The robot's brush motor sits inside the turning roller, and this part carries it from the head's right end plate. All distances run inward from the floor of the plate's pocket, which is 60.1 wide and 6 deep. From its top a channel, 14 wide and also 6 deep, takes the motor's lead on up.

Three M5 screws come through that floor on a 42 circle, at 0°, 180° and 270° (90° is up), and reach 10 in. A 55 x 72 x 9 bearing for the roller sits at 15 to 24, its inner ring standing still; beyond it, the turning hub's bore is 57. At 32 comes the motor's heat sleeve, with a 3 mm base, then the motor: a 26 pilot, 5 long, and four M4 threads, 10 deep, on a 42 circle at 45°. We use M4 x 35 socket screws. A 6 mm lead leaves the motor's centre and must go up. Peak torque 7.6 N m; 48 W of heat to pass on. Spray gets in. 300 a year.

This is a bearing seat, a motor flange and a heat path in one, so I turn it from solid 6061, 32 long.

The outer 15 mm are 60 in diameter and enter the pocket by 6. The rest is 54.97, which lets the thin bearing ring slide on with 0.03 for retaining compound; the step between the two locates it. Torque goes into three M5 threads, 12 deep: 7.6 / (3 × 0.021) = 121 N on each.

The motor's screws go in from the plate's side, in counterbores 7 deep. That leaves 25 mm of mount and 3 of sleeve, so an M4 x 35 gets 7 mm into the motor. The 26 bore takes the pilot's end and the lead.

A slot 8 wide and 9 deep, cut from bore to rim at the top of the outer face, leads the cable up, clear of all that turns. A 4 mm hole near the bottom drains the bore.

CAD program (CadQuery, mm):

```python
"""Motor mount. z = 0 lies on the heat sleeve, z = 32 on the pocket's floor; x points forward, y up.
Names in _X are places across the robot, where that floor is at 598."""

import math
import cadquery as cq

PITCH = {3: 0.5, 4: 0.7, 5: 0.8, 6: 1.0, 8: 1.25, 12: 1.75}
CLEAR = {3: 3.4, 4: 4.5, 5: 5.5, 6: 6.6, 8: 9.0}
LEAD_IN = 0.5
BOND_GAP = 0.03
HOOD_X = 602
END_T = 12
END_RIM = 2
END_POCKET = 6
END_X = HOOD_X + END_RIM
MOUNT_D, MOUNT_PCD, MOUNT_X, MOUNT_BORE = 60, 42, 566, 26
MOUNT_THREAD = 12
MOUNT_END = END_X - END_T + END_POCKET
MOUNT_ANGLES, MOTOR_ANGLES, DRAIN_ANGLE = (0, 180, 270), (45, 135, 225, 315), 247.5  # from forward to up
MOUNT_SLOT, DRAIN_D, DRAIN_X = (8, 9), 4, 586  # the motor's lead lies in the slot, and goes on in a channel of the end plate
MOTOR_HEAD = (8, 7)
BRUSH_BEARING = (55, 72, 9)
BRUSH_BEARING_X = 574


def blind_thread(d, depth):
    """Tapped hole, down from the origin; the tap drill goes three pitches deeper."""
    core, deep = d - PITCH[d], depth + 3 * PITCH[d]
    return (
        cq.Workplane("XZ")
        .polyline([
            (0, 0),
            (d / 2, 0),
            (d / 2, -depth),
            (core / 2, -depth),
            (core / 2, -deep),
            (0, -deep - 0.3 * core),
        ])
        .close()
        .revolve(360, (0, 0), (0, 1))
    )


def polar(r, angle, z=0):
    return (r * math.cos(math.radians(angle)), r * math.sin(math.radians(angle)), z)


seat, shoulder, end = (BRUSH_BEARING[0] - BOND_GAP) / 2, BRUSH_BEARING_X + BRUSH_BEARING[2] - MOUNT_X, MOUNT_END - MOUNT_X
mount = (
    cq.Workplane("XZ")
    .polyline([
        (MOUNT_BORE / 2, LEAD_IN),
        (MOUNT_BORE / 2 + LEAD_IN, 0),
        (seat - 1, 0),
        (seat, 1),
        (seat, shoulder),
        (MOUNT_D / 2 - LEAD_IN, shoulder),
        (MOUNT_D / 2, shoulder + LEAD_IN),
        (MOUNT_D / 2, end - LEAD_IN),
        (MOUNT_D / 2 - LEAD_IN, end),
        (MOUNT_BORE / 2, end),
    ])
    .close()
    .revolve(360, (0, 0), (0, 1))
    .faces(">Z")
    .workplane(origin=(0, 0, end))
    .pushPoints([polar(MOUNT_PCD / 2, a) for a in MOTOR_ANGLES])
    .cboreHole(CLEAR[4], MOTOR_HEAD[0], MOTOR_HEAD[1])
)

thread = blind_thread(5, MOUNT_THREAD)
for a in MOUNT_ANGLES:
    mount = mount.cut(thread.translate(polar(MOUNT_PCD / 2, a, end)))

slot = cq.Workplane("XY").box(MOUNT_SLOT[0], MOUNT_D, MOUNT_SLOT[1], centered=(True, False, False))
mount = mount.cut(slot.translate((0, 0, end - MOUNT_SLOT[1])))

drain = (
    cq.Workplane(cq.Plane(
        origin=polar(MOUNT_D / 2, DRAIN_ANGLE, DRAIN_X - MOUNT_X),
        xDir=(0, 0, 1),
        normal=polar(-1, DRAIN_ANGLE),
    ))
    .circle(DRAIN_D / 2)
    .extrude(MOUNT_D / 2)
)
mount = mount.cut(drain)

result = mount
```
